A robot cleaner has a rotating corner brush at each front side. Please design the lower housing of its reduction drive, 120,000 a year. Datum: output axis at x 0, y 0; z up, with the housing's lower outer face at z 0.

- Two gear pins, 2.0 × 14, stand at x 10.61, y ±6.13, from z −0.5 upward. The gears are 19.7 in diameter. The gear on the pin at +y starts at z 5.6, the one at −y at z 2.4.
- The output gear, also 19.7, starts at z 2.4. Its shoulder ends at z 1.9, and its journal, 10.2 in diameter with 0.5° of taper, runs down to z −9.
- A flat lid closes the top at z 11.7.
- Chassis bosses for 2.9 screws, 6.1 across at z 0 and 5.9 at their top, reach z 9.9 at x −2, y ±16.8. The chassis opening round the journal is 14.8 wide.

The output turns at 150 rpm, and its torque peaks at 0.2 N m when the brush jams. Hair and dust come from below.

One PC-ABS moulding can be housing, pin holder and output bearing at once, which saves a bush and its pressing on every drive. At 150 rpm and this light load a plain plastic bearing is enough.

The bearing is a collar 14.2 across, reaching down to z −8.85. Its 10.35 bore tapers with the journal, so the 0.15 of play is the same all along. The 10.6 of length keeps the brush from wobbling and makes a long path for dust.

Walls follow the three gears as a belt shape, 1.6 thick, about 0.7 clear of the two on pins. The floor is 1.8.

The pins are pressed into 1.98 seats. Inner posts stop 0.15 below each gear and set its level; bosses under the floor close the seats. The last mesh pushes with 0.2 / 0.0095 = 21 N, which the pins share with the lid. Two ears at the rim sit on the chassis bosses, so the same screws hold lid and case. A straight wall would overlap each of these bosses by 0.02 at z 0 and by 0.04 under the ear. So the wall has a round hollow 0.3 deep beside each boss, from z 0 up to the ear, which leaves 1.3 of wall and about 0.25 of clearance. The hollows taper with the bosses and open downward, so they need no slide in the mould.

CAD program (CadQuery, mm):

```python
"""Brush gear case. ."""

import math
import cadquery as cq

THIN = 1.8  # gear cases and ducts
DRAFT = 0.6  # degrees
SIDES = (1, -1)  # left, right
CLEAR = 3.3
PIN_SEAT = 1.98
BRUSH_TRAIN = [(0.5, 11, 38)] * 3
BRUSH_LEVELS = [(8.8, 11.5), (5.6, 8.3), (2.4, 5.1)]


def centres(train):
    """How far each shaft of a train in line lies from its output shaft, the motor's first."""
    steps = [m * (a + b) / 2 for m, a, b in train]
    return [sum(steps[k:]) for k in range(len(steps) + 1)]


BRUSH_Z = 20.6
BRUSH_H = 11.7
BRUSH_PIN = 14
BRUSH_SHAFTS = [(centres(BRUSH_TRAIN)[2] * math.cos(math.radians(30)), s * centres(BRUSH_TRAIN)[2] / 2) for s in SIDES]
BRUSH_EARS = [(-2, s * 16.8) for s in SIDES]
BRUSH_JOURNAL = 10.2
HUB_TOP = 11.6


def level(z):
    """A horizontal workplane at height z."""
    return cq.Workplane("XY", origin=(0, 0, z))


def belt_round(plane, *circles):
    """The outline of a band round circles (x, y, radius), given anticlockwise."""
    turns = [math.atan2(b[1] - a[1], b[0] - a[0]) - math.acos((a[2] - b[2]) / math.dist(a[:2], b[:2])) for a, b in zip(circles, circles[1:] + circles[:1])]
    on = lambda c, t: (c[0] + c[2] * math.cos(t), c[1] + c[2] * math.sin(t))
    outline = plane.moveTo(*on(circles[0], turns[-1]))
    for k, circle in enumerate(circles):
        sweep_by = (turns[k] - turns[k - 1]) % math.tau
        outline = outline.threePointArc(on(circle, turns[k - 1] + sweep_by / 2), on(circle, turns[k]))
        outline = outline.lineTo(*on(circles[(k + 1) % len(circles)], turns[k]))
    return outline.close()


def brush_outline(plane, by=0):
    return belt_round(plane, (0, 0, 13.1 + by), (*BRUSH_SHAFTS[1], 12.2 + by), (*BRUSH_SHAFTS[0], 12.2 + by))


case = brush_outline(level(BRUSH_H)).extrude(-BRUSH_H, taper=DRAFT)
ears = level(BRUSH_H - THIN).center(-2, 0).slot2D(2 * 16.8 + 7, 7, 90).extrude(THIN)
hub = level(0).circle(7.1).extrude(HUB_TOP + 0.15 - BRUSH_Z, taper=DRAFT)
hollow = brush_outline(level(BRUSH_H), -1.6).extrude(THIN - BRUSH_H, taper=DRAFT)
case = case.union(ears).union(hub).cut(hollow)

# inside corners: round the floor and round the root of the hub
floor_edges = cq.selectors.BoxSelector((-30, -30, THIN - 0.1), (30, 30, THIN + 0.1))
hub_root = cq.selectors.BoxSelector((-8, -8, -0.1), (8, 8, 0.1))
case = case.edges(floor_edges + hub_root).fillet(THIN / 2)

for at, (low, _) in zip(BRUSH_SHAFTS, BRUSH_LEVELS[1:]):
    case = case.union(level(1).pushPoints([at]).circle(2).extrude(low - 0.15 - 1, taper=DRAFT))

journal = level(THIN + 0.1).circle((BRUSH_JOURNAL + 0.15) / 2).extrude(HUB_TOP - BRUSH_Z - THIN - 0.1, taper=0.5)
case = case.cut(journal)

case = case.union(level(0).pushPoints(BRUSH_SHAFTS).circle(2.1).extrude(-1.6, taper=DRAFT))
case = case.cut(level(BRUSH_H + THIN - BRUSH_PIN).pushPoints(BRUSH_SHAFTS).circle(PIN_SEAT / 2).extrude(BRUSH_PIN - THIN))
case = case.cut(level(0).pushPoints(BRUSH_EARS).circle(CLEAR / 2).extrude(BRUSH_H))
# hollows in the wall, clear of the chassis's screw bosses
case = case.cut(level(0).pushPoints(BRUSH_EARS).circle(6.6 / 2).extrude(BRUSH_H - THIN, taper=DRAFT))

result = case
```
